- Fixed motor-side half of a dry scroll vacuum pump: closes gas pockets against an orbiting scroll, carries shaft and ports.
- Datum: shaft axis and orbiting plate's mid-plane; z towards motor, y up.
- Orbiter, on a circle of 5 mm radius: radius 123, face z 6. Its 3.88 mm wall reaches z 39.8 along sixteen quarter-arcs about a 4.5 mm square's corners, radii 27–94.5, from 190°.
- Tip seal: 1.9×3 mm strip on sponge cord.
- Shaft: 47×14 bearing, z 56–70; 35×7 seal, z 43–50.
- Cranks: radius 114, 90/210/330°, paired 19 mm bearings, z 13–35.
- Rear housing: z −22, six M6, radius 138. Frame: z 74, six M8, radius 137. Both from 30°, each with two 6 mm dowels, radius 138.5, 38/218°.
- Left ports, x −143: inlet 36 mm (y 46, z 8); exhaust 14 mm (y 0, z 57). Purge: 120°, 10 L/min.
- Full vacuum, damp gas, fan-cooled back.
- 1,000 yearly.

Walls and bearing seats must keep their places to hundredths, so they share one piece, with the ports. It is gravity cast in A356, stress-relieved, machined and hard anodised against wear and damp.

The spiral channel is 14.12 mm wide: the 3.88 mm orbiting wall, its 10 mm swing and 0.12 mm each side. The walls left between turns are also 3.88 mm. Their tips stop 0.2 mm off the plate, with a groove 2 mm wide and 4.2 mm deep for seal and cord.

Under vacuum the 10 mm floor, clamped at its rim, sees about 0.75 × 0.1 × 129² / 10² = 12 MPa. Fins 20 mm high stiffen and cool it.

Three posts hold the crank bearings. Side vents empty the spaces behind them, which would otherwise leak air slowly into the vacuum.

Gas leaves by a 12 mm port into the 14 mm duct. Purge air enters through a 1.2 mm nozzle: 1.13 mm² × 200 m/s × 0.75 = 10 L/min.

The model, in FreeCAD:

```python
"""Inner scroll."""

import FreeCAD as App
import Part
from FreeCAD import Vector
from math import atan2, ceil, copysign, cos, degrees, hypot, radians, sin, sqrt, tan

STOCK = 1
DRAFT = 1
RIB_DRAFT = 2
LEAD_IN = 0.5
LEAD_ANGLE = 30
THREAD_PITCH = {4: 0.7, 5: 0.8, 6: 1, 8: 1.25}
THREAD_L = {4: 11, 5: 11, 6: 17, 8: 17}
THROW, WRAP_PITCH, WRAP_HEIGHT, QUARTERS = 5, 18, 34, 16
FIRST_RADIUS, WRAP_START, WRAP_DRAFT = 27, 190, 1.5
FLANK_GAP, TIP_GAP, HALF_PLATE = 0.12, 0.2, 6  # the anodising takes 0.025 off each gap
HALF_WALL = (WRAP_PITCH / 2 - THROW - FLANK_GAP) / 2
HALF_ROOM = WRAP_PITCH / 2 - HALF_WALL
FLOOR = HALF_PLATE + WRAP_HEIGHT
FIXED_TIP = HALF_PLATE + TIP_GAP
SEAL_GROOVE = 2
SEAL_LOCK = 0.8
SEAL_HEIGHT = 3
CUSHION_ROOM = 1.4
SEAL_DEPTH = SEAL_HEIGHT + CUSHION_ROOM
FIXED_SEAL = (WRAP_PITCH / 2, 0.25)
CASE_R, CHAMBER_R, JOINT, BACK, HUB_R, HUB_TOP, POST_TOP = 136.5, 129, -22, 50, 46, 70, 74
BOLT_R = 137
CASE_BOLT_R = 138
LUG_R = 8
DOWEL_R = 138.5
DOWEL_ANGLE = 38
DOWEL_DEPTH = 9
CORD = 2.5
GROOVE_WIDTH = 3.4
GROOVE_DEPTH = 1.9
CASE_RING = 262
PORT_R, PORT_D, DUCT_Z, DUCT_D = 32, 12, 57, 14
CHANNEL_W, CHANNEL_FLOOR, CHANNEL = 10, FLOOR + 10, (1.5, -0.15, 0.35)  # offset, start and end
PURGE_ANGLE, PURGE_R, PURGE_FACE, PURGE_SPOT = 120, 57, 136, 50
NOZZLE = [(2.5, 9), (1.2, 14)]  # diameters and depths; it passes 10 L/min
G18_D = 9.73
G18_CORE = 8.8
G18_DEPTH = 10
SEAL_OD = 35
INNER_SEAL_Z = 43
SHAFT_HOLE = 29
MAIN_L = 14
MAIN_BORE = 46.965
DOWEL_SEAT = 5.98
PIN_R = 114
PIN_ANGLES = (90, 210, 330)
CRANK_BEARING_OD = 19
CRANK_BEARING_L = 6
CRANK_BEARING_Z = 13
CRANK_SPACER_L = 10
CRANK_BORE_END = CRANK_BEARING_Z + 2 * CRANK_BEARING_L + CRANK_SPACER_L
CRANK_RELIEF, CRANK_RELIEF_END, VENT_D, VENT_END = 16, CRANK_BORE_END + 9, 5, CRANK_BORE_END + 3
CAP_L = 38
CAP_W = 21
CAP_SCREW_X = 14
HUB_FACE, CAP_FACE = HUB_TOP - 0.15, CRANK_BEARING_Z + 0.15  # the outer rings stand proud, so that retainer and caps nip them
PAD_X = -143
INLET_Y = 46
INLET_Z = 8
INLET_SIDE = 58
INLET_BORE = 36
INLET_HOLES = 46
EXHAUST_SIDE = 32


def polar(r, angle, centre=(0, 0)):
    return centre[0] + r * cos(radians(angle)), centre[1] + r * sin(radians(angle))


def ring_of(r, count, first=0):
    return [polar(r, first + k * 360 / count) for k in range(count)]


def corners(width, height, centre=(0, 0)):
    return [(centre[0] + i * width / 2, centre[1] + j * height / 2) for i, j in ((1, 1), (-1, 1), (-1, -1), (1, -1))]


BOLTS, DOWELS, PIN_CRANKS = ring_of(BOLT_R, 6, 30), ring_of(DOWEL_R, 2, DOWEL_ANGLE), [polar(PIN_R, a) for a in PIN_ANGLES]
CASE_BOLTS = ring_of(CASE_BOLT_R, 6, 30)
CAP_SCREWS = [polar(CAP_SCREW_X, a + side, polar(PIN_R, a)) for a in PIN_ANGLES for side in (-90, 90)]
CRANK_VENTS = [polar(PIN_R + CRANK_BEARING_OD / 2 + 0.5, a) for a in PIN_ANGLES]
RETAINER_SCREWS = ring_of(31, 3, 30)
INLET_SCREWS, EXHAUST_SCREWS = corners(INLET_HOLES, INLET_HOLES), corners(23, 23)[::2]


def arc(centre, r, start, end):
    """A step (x, y, turn) of half a turn at most; a positive turn goes left."""
    return (*polar(r, end, centre), end - start)


def spiral_point(quarter, offset=0):
    """So many quarter turns along the orbiting wrap's middle line, and so far outside it."""
    centre = polar(WRAP_PITCH / 4 / sqrt(2), WRAP_START + 90 * int(quarter) + 135)
    return polar(FIRST_RADIUS + int(quarter) * WRAP_PITCH / 4 + offset, WRAP_START + 90 * quarter, centre)


def spiral(start, end, offset=0):
    way = 1 if end > start else -1
    stops = sorted({start, end, *range(ceil(min(start, end)), ceil(max(start, end)))})[::way]
    return [(*spiral_point(b, offset), 90 * (b - a)) for a, b in zip(stops, stops[1:])]


def along(offset, start=0, end=QUARTERS):
    return [spiral_point(start, offset), *spiral(start, end, offset)]


def band(half, offset, start=0, end=QUARTERS):
    """A spiral strip with round ends."""
    first, last = WRAP_START + 90 * start, WRAP_START + 90 * end
    return [*along(offset + half, start, end), arc(spiral_point(end, offset), half, last, last + 180),
            *spiral(end, start, offset - half), arc(spiral_point(start, offset), half, first - 180, first)]


def seal_runs(offset, start):
    """A tip seal's groove in lengths of half a turn; where their round ends overlap, a waist of 1.83 pinches the seal."""
    locks = [q + 0.5 for q in range(1, QUARTERS, 2)]
    beyond = [q + degrees(SEAL_LOCK / (FIRST_RADIUS + int(q) * WRAP_PITCH / 4 + offset)) / 90 for q in locks]
    return [(offset, a, b) for a, b in zip([start, *beyond], [*locks, QUARTERS])]


def wrap_and_hub(half):
    """The orbiting wrap growing out of its hub; wider by the throw, it is the room in a fixed scroll."""
    return [spiral_point(0, half), *spiral(0, QUARTERS, half), arc(spiral_point(QUARTERS), half, WRAP_START, WRAP_START + 180),
            *spiral(QUARTERS, 4, -half), arc(spiral_point(0, WRAP_PITCH / 2), WRAP_PITCH / 2 - half, WRAP_START, WRAP_START - 180)]


def rounded(width, height, r, centre=(0, 0)):
    return [step for k, c in enumerate(corners(width - 2 * r, height - 2 * r, centre)) for step in (polar(r, 90 * k, c), arc(c, r, 90 * k, 90 * k + 90))]


def spoke(start, end, width, angle, centre=(0, 0)):
    """A radial strip with round ends."""
    inner, outer, r = polar(start + width / 2, angle, centre), polar(end - width / 2, angle, centre), width / 2
    return [polar(r, angle - 90, outer), arc(outer, r, angle - 90, angle + 90), polar(r, angle + 90, inner), arc(inner, r, angle + 90, angle + 270)]


def left(v):
    return Vector(-v.y, v.x, 0)


def inward(chord, angle):
    """The unit vector to the left of a chord, turned by an angle."""
    return Vector(*polar(1, degrees(atan2(chord.y, chord.x)) + 90 + angle), 0)


def segments(outline, z):
    """The lines and arcs of an outline, each with its start, end and turn."""
    return [(Vector(a[0], a[1], z), Vector(b[0], b[1], z), b[2] if len(b) == 3 else 0)
            for a, b in zip(outline, [*outline[1:], outline[0]]) if hypot(b[0] - a[0], b[1] - a[1]) > 1e-6]


def profile(parts):
    edges = []
    for a, b, turn in parts:
        if turn:
            middle = (a + b) * 0.5 - left(b - a) * (0.5 * tan(radians(turn / 4)))
            edges.append(Part.Arc(a, middle, b).toShape())
        else:
            edges.append(Part.LineSegment(a, b).toShape())
    return Part.Face(Part.Wire(edges))


def prism(outline, z0, z1, taper=0):
    """An outline extruded from z0 to z1, narrowing by its draft."""
    parts = segments(outline, z0)
    rise = Vector(0, 0, z1 - z0)
    if not taper:
        return profile(parts).extrude(rise)
    inset = abs(z1 - z0) * tan(radians(taper))
    points = []
    for (a, b, turn), (c, d, next_turn) in zip([parts[-1], *parts], parts):
        before, after = inward(b - a, turn / 2), inward(d - c, -next_turn / 2)
        points.append(c + rise + (before + after) * (inset / (1 + before.dot(after))))
    narrowed = [(p, q, part[2]) for p, q, part in zip(points, [*points[1:], points[0]], parts)]
    faces = [profile(parts), profile(narrowed)]
    for (a, b, turn), (p, q, _) in zip(parts, narrowed):
        if turn:
            centre = (a + b) * 0.5 + left(b - a) * (0.5 / tan(radians(turn / 2)))
            faces.append(Part.LineSegment(a, p).toShape().revolve(centre, Vector(0, 0, copysign(1, turn)), abs(turn)))
        else:
            faces.append(Part.Face(Part.makePolygon([a, b, q, p, a])))
    return Part.Solid(Part.Shell(faces))


def turned(outline):
    """An outline (radius, z) revolved about Z, with its seam towards -x."""
    points = [Vector(-r, 0, z) for r, z in outline]
    return Part.Face(Part.makePolygon([*points, points[0]])).revolve(Vector(0, 0, 0), Vector(0, 0, 1), 360)


def spun(shape, angle):
    return shape.rotated(Vector(0, 0, 0), Vector(0, 0, 1), angle)


def placed(shape, places=((0, 0),), on=App.Placement()):
    return Part.makeCompound([shape.transformed((on * App.Placement(Vector(x, y, 0), App.Rotation())).toMatrix()) for x, y in places])


def boss(r, z0, z1, taper=RIB_DRAFT):
    return turned([(0, z0), (r, z0), (r - abs(z1 - z0) * tan(radians(taper)), z1), (0, z1)])


def sector(inner, outer, middle, half, z0, z1, taper):
    inset = abs(z1 - z0) * tan(radians(taper))
    ring = turned([(inner, z0), (outer, z0), (outer - inset, z1), (inner + inset, z1)])
    wedge = prism([(0, 0), polar(2 * outer, middle - half), polar(2 * outer, middle + half)], z0, z1, taper)
    return ring.common(wedge)


def hole(d, z0, z1, places=((0, 0),), on=App.Placement()):
    return placed(Part.makeCylinder(d / 2, abs(z1 - z0), Vector(0, 0, min(z0, z1))), places, on)


def tapped(d, z0, z1, places=((0, 0),), on=App.Placement()):
    """A blind thread, drilled two pitches deeper."""
    core = round(d - THREAD_PITCH[d], 1)
    end = z1 + 2 * THREAD_PITCH[d] * (1 if z1 > z0 else -1)
    return placed(turned([(0, z0), (d / 2, z0), (d / 2, z1), (core / 2, z1), (core / 2, end), (0, end)]), places, on)


def seat(d, mouth, floor):
    """The bore for a bearing or seal, with its lead-in."""
    cone = mouth + copysign(LEAD_IN / tan(radians(LEAD_ANGLE)), floor - mouth)
    return turned([(0, mouth), (d / 2 + LEAD_IN, mouth), (d / 2, cone), (d / 2, floor), (0, floor)])


def sleeve(bore, outside, z0, z1):
    return turned([(bore / 2, z0), (outside / 2, z0), (outside / 2, z1), (bore / 2, z1)])


def ring_groove(ring, z, way):
    return sleeve(ring + CORD - GROOVE_WIDTH, ring + CORD + GROOVE_WIDTH, z, z + way * GROOVE_DEPTH)


def leftward(x, y, z):
    return App.Placement(Vector(x, y, z), App.Rotation(Vector(0, 1, 0), -90))


INLET_PAD, EXHAUST_PAD = leftward(PAD_X, INLET_Y, INLET_Z), leftward(PAD_X, 0, DUCT_Z)
PURGE_PAD = (App.Placement(Vector(0, 0, 0), App.Rotation(Vector(0, 0, 1), PURGE_ANGLE))
             * App.Placement(Vector(PURGE_FACE, 0, DUCT_Z), App.Rotation(Vector(0, 1, 0), 90)))
CASE_PARTING, INLET_DEPTH = INLET_Z + INLET_SIDE / 2, 33
DUCT_END, PURGE_END = PAD_X + PORT_R - 1, PURGE_R - PURGE_FACE - 2


def wrap_and_fins():
    """The hub is cast solid, so that its feeder stands on it alone."""
    wrap = prism(band(HALF_WALL + 2 * STOCK, WRAP_PITCH / 2), FLOOR, FIXED_TIP - STOCK, WRAP_DRAFT)
    hub = boss(HUB_R, BACK, HUB_TOP + STOCK)
    fin = prism(spoke(58, 122, 5, 0), BACK, HUB_TOP, RIB_DRAFT)
    return [wrap, hub, *[spun(fin, 20 * k) for k in range(18)]]


def fixed_wrap_cuts():
    return [prism(wrap_and_hub(HALF_ROOM), 0, FLOOR),
            *[prism(band(SEAL_GROOVE / 2, *run), 0, HALF_PLATE + SEAL_DEPTH) for run in seal_runs(*FIXED_SEAL)]]


def cap_outline(offset, angle, at):
    return spoke(-CAP_L / 2 - offset, CAP_L / 2 + offset, CAP_W + 2 * offset, angle - 90, at)


def lugs(r, z0, z1):
    """Six screw lugs; two reach on to the dowels."""
    a, b = 30, DOWEL_ANGLE
    long_lug = prism([polar(BOLT_R + r, a), arc((0, 0), BOLT_R + r, a, b), arc(polar(BOLT_R, b), r, b, b + 180),
                      arc((0, 0), BOLT_R - r, b, a), arc(polar(BOLT_R, a), r, a - 180, a)], z0, z1, DRAFT)
    round_lug = boss(r, z0, z1, DRAFT).translated(Vector(BOLT_R, 0, 0))
    return [long_lug, spun(long_lug, 180), *[spun(round_lug, angle) for angle in (90, 150, 270, 330)]]


def inner_scroll_casting():
    rim = JOINT - STOCK
    # turned so that the seams of the case lie inside a lug
    case = [spun(boss(CASE_R, CASE_PARTING, end, DRAFT), -90) for end in (rim, BACK)]
    for end in (rim, POST_TOP + STOCK):
        case += lugs(LUG_R, CASE_PARTING, end)
    case.append(prism(rounded(44, INLET_SIDE + 2, 3, (PAD_X + 20, INLET_Y)), CASE_PARTING, rim, DRAFT))  # inlet pad
    case.append(prism(rounded(22, EXHAUST_SIDE + 2, 3, (PAD_X + 9, 0)), CASE_PARTING, POST_TOP + STOCK, DRAFT))  # exhaust pad
    casting = case[0].multiFuse(case[1:])
    casting = casting.cut(boss(CHAMBER_R - STOCK, rim, FLOOR - STOCK, WRAP_DRAFT))
    post = prism(rounded(CAP_L + 2, 34, 11, (0, PIN_R + 4)), FLOOR, CAP_FACE - STOCK, WRAP_DRAFT)
    casting = casting.multiFuse([spun(post, angle) for angle in (0, 120, 240)])
    casting = casting.cut(placed(boss(CRANK_RELIEF / 2 - STOCK, CAP_FACE - STOCK, FLOOR - STOCK), PIN_CRANKS))
    return casting.multiFuse([
        *wrap_and_fins(),
        sector(130, 135, 163, 13, BACK, POST_TOP - 2, RIB_DRAFT),  # keeps fingers at the ports away from the fan
        prism(spoke(20, 138, 23, 180), BACK, HUB_TOP, RIB_DRAFT),  # exhaust duct
        spun(prism(rounded(110, 22, 3, (PURGE_FACE + 2 - 55, 0)), CASE_PARTING + 4, HUB_TOP, RIB_DRAFT), PURGE_ANGLE),  # purge duct
        spun(prism(rounded(10, 24, 3, (PURGE_FACE + 2.5 - 5, 0)), CASE_PARTING, HUB_TOP + 1, RIB_DRAFT), PURGE_ANGLE),
    ])


scroll = inner_scroll_casting()
scroll = scroll.common(Part.makeCylinder(200, POST_TOP - JOINT, Vector(0, 0, JOINT)))
cuts = [
    hole(2 * CHAMBER_R, JOINT, FIXED_TIP),
    *fixed_wrap_cuts(),
    ring_groove(CASE_RING, JOINT, 1),
    *[prism(cap_outline(0.5, a, at), 0, CAP_FACE) for a, at in zip(PIN_ANGLES, PIN_CRANKS)],
    hole(CRANK_BEARING_OD, CAP_FACE, CRANK_BORE_END, PIN_CRANKS),  # H6: the crank slides in with its bearings
    hole(CRANK_RELIEF, CAP_FACE, CRANK_RELIEF_END, PIN_CRANKS),
    tapped(4, CAP_FACE, CAP_FACE + THREAD_L[4], CAP_SCREWS),
    hole(VENT_D, FIXED_TIP, VENT_END, CRANK_VENTS),  # vents the rooms between and behind the bearings
    tapped(6, JOINT, JOINT + THREAD_L[6], CASE_BOLTS),
    hole(DOWEL_SEAT, JOINT, JOINT + DOWEL_DEPTH, DOWELS),
    hole(100, HUB_FACE, POST_TOP),
    hole(SHAFT_HOLE, FLOOR, HUB_TOP),
    seat(MAIN_BORE, HUB_FACE, HUB_TOP - MAIN_L),
    seat(SEAL_OD, HUB_TOP - MAIN_L, INNER_SEAL_Z),
    tapped(5, HUB_TOP, HUB_TOP - THREAD_L[5], RETAINER_SCREWS),
    tapped(8, POST_TOP, POST_TOP - THREAD_L[8], BOLTS),
    hole(DOWEL_SEAT, POST_TOP, POST_TOP - DOWEL_DEPTH, DOWELS),
    hole(240, 0, 10, on=INLET_PAD),
    hole(INLET_BORE, 0, -INLET_DEPTH, on=INLET_PAD),
    tapped(4, 0, -THREAD_L[4], INLET_SCREWS, INLET_PAD),
    placed(turned([(0, 0), (DUCT_D / 2, 0), (DUCT_D / 2, DUCT_END), (0, DUCT_END - 2.5)]), on=EXHAUST_PAD),
    hole(PORT_D, FLOOR, DUCT_Z + 1, [(-PORT_R, 0)]),
    prism(band(CHANNEL_W / 2, *CHANNEL), FLOOR, CHANNEL_FLOOR),  # keeps the last pocket open to the port
    tapped(4, 0, -THREAD_L[4], EXHAUST_SCREWS, EXHAUST_PAD),
    hole(PURGE_SPOT, 0, 5, on=PURGE_PAD),
    hole(G18_D, 0, -G18_DEPTH, on=PURGE_PAD),
    hole(G18_CORE, 0, PURGE_END, on=PURGE_PAD),
    *[hole(d, FLOOR, FLOOR + depth, [polar(PURGE_R, PURGE_ANGLE)]) for d, depth in NOZZLE],
]
for tool in cuts:
    scroll = scroll.cut(tool)

result = scroll.removeSplitter()
Part.show(result)
```
